A robot's drive wheel hangs on a swing arm, and a coil spring pushes the arm down; this piece passes the spring's force into the arm and keeps the spring in place. The arm offers a flat pad 32 mm wide with a 16 mm hole through it, 14 mm from the pad's tip and 277 mm ahead of the pivot, the pad's face lying 6 mm above the pivot's centre; the spring has an outside diameter of 42 mm and 3.2 mm wire, stays compressed throughout and presses with up to 235 N. A fixed upright screw with a 10 mm shoulder runs down the middle and must never be touched while the arm swings 1.9° up and 5.6° down, near the floor of a hospital, in 400 pieces a year. At its pivot the arm also floats 0.5 mm to each side, and 0.08 mm of play on the pin, over a bearing length of 34 mm, lets it slew, as does the pin's own 0.04 mm of play in its lugs, over 55 mm.

The spring's end coil has a mean radius of 19.4 mm, but the pad reaches only 16 mm to each side and 14 mm to the tip. So the seat needs a flange that carries the coil past the pad: 42 mm across, 2 mm thick, in steel.

Above it a 34 mm spigot, 4 mm high, stands in the spring's 35.6 mm bore and centres it. Below, a 15.8 mm pilot, 4 mm long, drops into the arm's hole. The spring holds the seat down, so it needs no fastener.

The bore follows from the swing. At full droop the arc carries the seat back 1.3 mm, and its tilt returns 0.2 mm of that at the pilot's foot. A 13 mm bore would give 1.5 mm round the screw, so about 0.4 mm would remain if the arm stayed in line. But float and slew carry the seat up to 0.5 + 277 × (0.08 / 34 + 0.04 / 55) = 1.35 mm sideways. With the 1.1 mm back that makes 1.75 mm, and the pilot's 0.1 mm of play in its hole makes it 1.85 mm. With a 13 mm bore the seat would thus be 0.35 mm short of clearing the screw at full droop and could touch it. So the bore is 14 mm, which gives 2 mm round the screw and leaves 0.15 mm there, with a 0.9 mm wall in the pilot.

All faces are round one axis, so the seat is turned, drilled and parted off in one chucking from 42 mm bar, then blackened. Chamfers lead the pilot and the spring on.

The part in build123d (millimetres):

```python
"""Spring seat. Its pilot stands in the swing arm, and its spigot centres the spring's foot"""

from build123d import *

SPRING_D = 42
GUIDE = (34, 12)
GUIDE_FLANGE = 2
SEAT_PILOT_D = 15.8
SEAT_BORE = 14
SEAT_SPIGOT = 4
UP = (Align.CENTER, Align.CENTER, Align.MIN)
DOWN = (Align.CENTER, Align.CENTER, Align.MAX)

with BuildPart() as seat:
    Cylinder(GUIDE[0] / 2, GUIDE_FLANGE + SEAT_SPIGOT, align=UP)
    chamfer(seat.edges().sort_by(Axis.Z)[-1], 1)
    Cylinder(SPRING_D / 2, GUIDE_FLANGE, align=UP)
    Cylinder(SEAT_PILOT_D / 2, SEAT_SPIGOT, align=DOWN)
    chamfer(seat.edges().sort_by(Axis.Z)[0], 0.5)
    Hole(SEAT_BORE / 2)

result = seat.part
```
